A selector cam pulls this stem up to 4.2 mm against a spring to open a steam-iron valve, at up to 8 N, and a jig lifts it 4.5 mm for assembly. In mm from the cam's pivot, its drum of 4 radius reaches down to the stem's axis; the housing's bore is 4.6 to 5 from -9 to 9, open above as far as 4, and 7.2 to 7.4 from 28 to 36, with a side slot 3.9 to 4.1 wide; the spring (5 inside, 6 outside) spans 9 to 33. A sealing ring (bore 4.6, length 3) sits at 53.8 in a 9 mm tank bore, and a hot metering rod joins at 67.5 with a 4.48 × 10.6 spigot, a tail that narrows from 3.4 to 3.1 at 22 in, two barbs 1 wide, 2.45 off the axis, 5.9 behind its shoulder, and a key 2.1 wide; its tip, 42 further on, takes 5 N sideways; 300,000 a year.

It slides, hooks and snaps, so acetal fits all three. The mould parts along the length; one slide forms the socket and another the hook's notch, which keeps seams off the nose.

The 4.4 mm shank ends in a hook 1.9 mm thick with a nose of 0.8 mm radius. At 8 N the half-round web beside it sees about 10 MPa. A 7 mm collar seats the spring and guides the stem, and a lug in the slot stops it turning.

The ring's groove is 5 mm across. With 5 N at the rod's tip a plain 4.4 mm shank would be worst off, at the collar: 5 × 76.5 = 383 N·mm, about 46 MPa. A sharp inside corner there can triple that stress locally and start a crack in acetal, which yields at about 65 MPa. A radius of 0.3 mm, all that the spring's 5 mm bore clears, would still leave a factor of 1.9, or 87 MPa. So the shank widens evenly from 4.4 mm, at 23 mm from the pivot, to 4.8 at the collar, and meets the collar in a radius of 0.8: 383 N·mm then gives 35 MPa, or 53 with the corner's factor of 1.5. The spring's last coil rides on that radius, up to 0.4 mm short of the collar, which adds less than 0.2 N.

The socket's wall is 0.95 mm. A slit 1.2 mm wide lets it open over the barbs, which drop into two windows. A narrower bore runs on to 33 mm depth for the rod's tail, and it is blind, so no water passes the ring from inside. It is 0.1 mm wider than the tail all along, from 3.7 mm at the mouth: in a bore of the tail's own size and taper, a tail 0.02 mm too thick would bind about 1 mm short, and the barbs would miss their windows.

The model, in CadQuery:

```python
"""Stem."""

from math import cos, radians, sin, tan
import cadquery as cq

CORE_DRAFT = 0.6
PLAY = 0.3
CORNER_R, EDGE_R, SMALL_R = 0.8, 0.5, 0.3
FAR = 40  # carries the notch's cut well out above the shank
FLANGE_X = 7.5
FLANGE_T = 1.5
FLOOR_X = FLANGE_X + FLANGE_T
WHEEL_TOP = 7
STROKE = 4
SHANK_D, HOOK_R = 4.4, 0.8  # the stem's shank ends in a round-nosed hook, which follows the cam
CAM_R = 4.8  # from the pivot to the centre of the hook's nose at dry
CAM_DRAFT = 1.5  # the loaded hook leans as much
CAM_LEAN = (WHEEL_TOP - SHANK_D / 2) * tan(radians(CAM_DRAFT))
DRUM_R = CAM_R - HOOK_R + CAM_LEAN  # the cam's base circle is also the main journal
SPRING_L = 24
STEM_D = 6
HOOK_T, HOOK_FLANK = 1.9, 40
NOSE_X = HOOK_R - CAM_R - HOOK_T
FITTING_LIFT = STROKE + 0.5  # so far a jig lifts the stem while the cam is set behind the hook
SEAT_X = FLOOR_X + SPRING_L
ROOT_X, ROOT_D = 23, 4.8  # from here the shank widens to its root at the collar, which is rounded against cracks
COLLAR_D, COLLAR_L = 7, 1.5  # spring seat and guide
LUG_L, LUG_W, LUG_Y = 3, 3.8, 5.7
SWELL_X, SWELL_L, SWELL_D, BLEND_R = 47, 3, 7, 12
JOINT_X, SOCKET_D, SOCKET_END_D, SOCKET_NOSE = 67.5, 6.3, 5.6, 2
SOCKET_BORE, SOCKET_L, SOCKET_SLIT, CORING_D, CORING_L = 4.4, 11, 1.2, 3.7, 33  # the coring is 0.1 wider than the rod's tail
CATCH_BACK, CATCH_L, CATCH_W = 5.8, 2.4, 1.6  # windows, from the socket's mouth
KEY_L, KEY_W = 2.4, 2.2
SEAL_X = 53.8
SEAL_L = 3
GROOVE_D = 5


def mirrored(half):
    """A whole outline from its points on the +y side."""
    return half + [(x, -y) for x, y in reversed(half) if y]


def polar(radius, angle):
    return radius * cos(radians(angle)), radius * sin(radians(angle))


def rounded_rect(length, width, radius):
    return cq.Sketch().rect(length, width).vertices().fillet(radius)


def drafted_pin(x, diameter, length):
    """A bore that narrows from x toward the hook."""
    return cq.Workplane("ZY", origin=(x, 0, 0)).circle(diameter / 2).extrude(length, taper=CORE_DRAFT)


def cam_notch():
    """The notch in the shank, from the hook's round nose to a ramp that clears the drum at full lift"""
    apex, end = HOOK_R / sin(radians(HOOK_FLANK)) - CAM_R, DRUM_R + FITTING_LIFT + SHANK_D
    run, side = polar(SHANK_D, HOOK_FLANK)
    outline = mirrored([(apex, 0), (apex - run, side), (apex - run, SHANK_D), (end, SHANK_D)])
    plan = (
        cq.Sketch()
        .polygon([*outline, outline[0]])
        .vertices(cq.selectors.NearestToPointSelector((apex, 0, 0)))
        .fillet(HOOK_R)
    )
    return (
        cq.Workplane("XY", origin=(0, 0, -PLAY))
        .placeSketch(plan)
        .extrude(FAR)
        .faces("<Z").edges(">X").chamfer(SHANK_D)
        .faces("<Z").edges().fillet(SMALL_R)
    )


def socket_room():
    """The socket's bore with its slit and one notch: the rod goes in one way only."""
    slit = (  # the slit lets it spring over the rod's barbs and grip the spigot
        cq.Workplane("ZY", origin=(JOINT_X, 0, 0))
        .center(-SOCKET_D / 2, 0)
        .rect(SOCKET_D, SOCKET_SLIT)
        .extrude(SOCKET_L, taper=CORE_DRAFT)
        .faces("<X").edges("|Z").fillet(SMALL_R)
    )
    key = (
        cq.Workplane("XY", origin=(JOINT_X, 0, 0))
        .placeSketch(rounded_rect(2 * KEY_L, KEY_W, SMALL_R))
        .extrude(SOCKET_D)
    )
    return (
        slit.union(drafted_pin(JOINT_X, SOCKET_BORE, SOCKET_L))
        .union(drafted_pin(JOINT_X, CORING_D, CORING_L))  # takes the rod's tail; blind, so that no water passes the seal
        .union(key)
    )


near, far = SEAL_X - SEAL_L / 2, SEAL_X + SEAL_L / 2
waist, swell, taper = (SWELL_X, STEM_D), (SWELL_X + SWELL_L, SWELL_D), (JOINT_X - SOCKET_NOSE, SOCKET_D)
steps = [(NOSE_X, 0), (NOSE_X, SHANK_D), (ROOT_X, SHANK_D), (SEAT_X, ROOT_D),  # (x, diameter): shank,
         (SEAT_X, COLLAR_D), (SEAT_X + COLLAR_L, COLLAR_D), (SEAT_X + COLLAR_L, STEM_D),  # collar,
         waist, swell, (near, SWELL_D), (near, GROOVE_D), (far, GROOVE_D),  # seal groove,
         (far, SOCKET_D), taper, (JOINT_X, SOCKET_END_D), (JOINT_X, 0)]  # socket

section = cq.Sketch().polygon([(x, d / 2) for x, d in [*steps, steps[0]]])
for (x, d), radius in [((SEAT_X, ROOT_D), CORNER_R), (waist, BLEND_R), (swell, BLEND_R), (taper, BLEND_R),
                       ((near, GROOVE_D), SMALL_R), ((far, GROOVE_D), SMALL_R)]:
    corner = cq.selectors.NearestToPointSelector((x, d / 2, 0))
    section = section.reset().vertices(corner).fillet(radius)

stem = (
    cq.Workplane("XY")
    .placeSketch(section.reset())
    .revolve(360, (0, 0, 0), (1, 0, 0))
    .faces("<X").edges().chamfer(2 * SMALL_R)
)
lug = (
    cq.Workplane("XZ", origin=(SEAT_X + LUG_L / 2, 0, 0))
    .placeSketch(rounded_rect(LUG_L, LUG_W, CORNER_R))
    .extrude(LUG_Y, taper=CORE_DRAFT)
    .faces("<Y").edges().fillet(EDGE_R)
)
windows = (  # two windows
    cq.Workplane("XZ", origin=(JOINT_X - CATCH_BACK - CATCH_L / 2, 0, 0))
    .placeSketch(rounded_rect(CATCH_L, CATCH_W, SMALL_R))
    .extrude(SOCKET_D, both=True)
)

result = stem.union(lug).cut(cam_notch()).cut(socket_room()).cut(windows)
```
